Please design the arm that carries one motor of a racing quadcopter. We need 4,000 a year, four to an aircraft, and I'd like a single pattern for all corners.

From the aircraft's centre (x sideways, y rearward) the motor's axis is 110 mm out, 40 degrees off x. The motor is 27.8 mm across. Its foot takes four M3 screws in a cross at 45 degrees to the arm, on 16 or 19 mm circles, and a 7 mm clip and shaft end stick out 2.2 mm below it. The inner end is clamped between two flat plates by M3 screws at (15.25, 15.25) and (5, 15.5); the upper plate ends at x = 22. Neighbouring arms begin across both centre lines, and a 20 mm strap runs along x between them. Thrust is 9 N upward. Crashes are routine. The shop can't cut anything that gives conductive dust.

Conductive dust rules out carbon, so this is 4 mm glass-epoxy laminate (G10), routed flat under dust extraction. Its dust doesn't conduct. With no countersinks or steps it works either way up, and one pattern fits all four corners.

The beam is 11 mm wide. Its root turns to run sideways, from y = 10.5 to 21, which takes both screws and leaves the strap its channel. Through the outer screw hole 7.3 mm of width remains: 9 N x 69 mm over 19.5 mm³ is 32 MPa. Phenolic laminate should stand that, but a hard crash would snap it. At a bending strength of 100 MPa that takes only 28 N at the tip, three times full thrust, which is too little where crashes are routine. It is soft, too: at 7 GPa the tip would rise about 4 mm at full thrust. At about 340 MPa and 18 GPa the glass-epoxy arm stands some 95 N and rises 1.5 mm. For that, the beam must be routed along the sheet's weave: at 40 degrees to it, as the model lies, the arm would be much weaker and softer. It weighs 11 g, about 3 g more than in phenolic. The worst crashes may still break one.

At the motor, four slots take both screw circles, and an 8 mm hole clears the clip. Two prongs reach 17 mm past the axis, 3 mm beyond the motor, so they meet a wall before the motor does.

The part in build123d (millimetres):

```python
"""Arm. Lies as the rear left arm; the other hand is the same piece turned over."""

import math
from build123d import *

WHEELBASE, ARM_ANGLE = 220, 40  # a wide X: each arm stands 40 degrees off the lateral axis
REACH = WHEELBASE / 2
ARM_T = 4  # glass-epoxy laminate (G10); phenolic of this thickness snaps at 28 N on the tip
M3_CLEAR = 3.2
STACK = 30.5 / 2  # standard 30.5 mm flight stack pattern
ROOT_SCREW = (5, 15.5)  # second screw of each arm
ARM_W = 11
ARM_PAD = [(-20, ARM_W / 2, 30), (-7.5, 12.2, 5), (0, 8.8, 6), (9, 12.4, 9), (19.2, 8.4, 1.8), (13.4, 4.8, 4), (10.6, 0, 6)]  # half, from the motor's axis
ROOT_Y, ROOT_GAP = (10.5, 21), 0.2  # the roots meet on the centre line and leave a channel for the strap
MOTOR_HOLES = (16, 19)  # standard 22 mm motor foot: M3 in a cross
CLIP_HOLE = 8


def polar(r, degrees):
    return r * math.cos(math.radians(degrees)), r * math.sin(math.radians(degrees))


def outline(corners):
    """A face of straights and tangent arcs through corners (x, y, radius)."""
    points, ends, edges = [Vector(c[0], c[1]) for c in corners], [], []
    for k, point in enumerate(points):
        back, on = (points[k - 1] - point).normalized(), (points[(k + 1) % len(points)] - point).normalized()
        r, half = corners[k][2], math.acos(back.dot(on)) / 2
        ends.append((point + back * r / math.tan(half), point + (back + on).normalized() * r * (1 / math.sin(half) - 1), point + on * r / math.tan(half)))
    for k, (start, middle, end) in enumerate(ends):
        edges.append(Edge.make_line(ends[k - 1][2], start))
        if corners[k][2]:
            edges.append(Edge.make_three_point_arc(start, middle, end))
    face = Face(Wire(edges))
    return face if face.normal_at().Z > 0 else -face


def flipped_y(corners):
    return [(x, -y, r) for x, y, r in reversed(corners) if y]


def on_arm(along, across):
    """A point of the rear left arm, from the middle of the frame."""
    return tuple(a + b for a, b in zip(polar(along, ARM_ANGLE), polar(across, ARM_ANGLE + 90)))


def edge_at(y, across):
    return on_arm((y - on_arm(0, across)[1]) / polar(1, ARM_ANGLE)[1], across)
pad = [(*on_arm(REACH + u, v), r) for u, v, r in flipped_y(ARM_PAD)[::-1] + ARM_PAD[::-1]]
root = [(*edge_at(ROOT_Y[1], ARM_W / 2), 4), (ROOT_GAP / 2, ROOT_Y[1], 1), (ROOT_GAP / 2, ROOT_Y[0], 1), (*edge_at(ROOT_Y[0], -ARM_W / 2), 4)]
with BuildPart() as arm:
    with BuildSketch():
        add(outline(pad + root))
        with Locations((STACK, STACK), ROOT_SCREW):
            Circle(M3_CLEAR / 2, mode=Mode.SUBTRACT)
        with Locations(on_arm(REACH, 0)):
            Circle(CLIP_HOLE / 2, mode=Mode.SUBTRACT)
            with PolarLocations(sum(MOTOR_HOLES) / 4, 4, ARM_ANGLE + 45):
                SlotCenterToCenter((MOTOR_HOLES[1] - MOTOR_HOLES[0]) / 2, M3_CLEAR, mode=Mode.SUBTRACT)
    extrude(amount=ARM_T)

result = arm.part
```
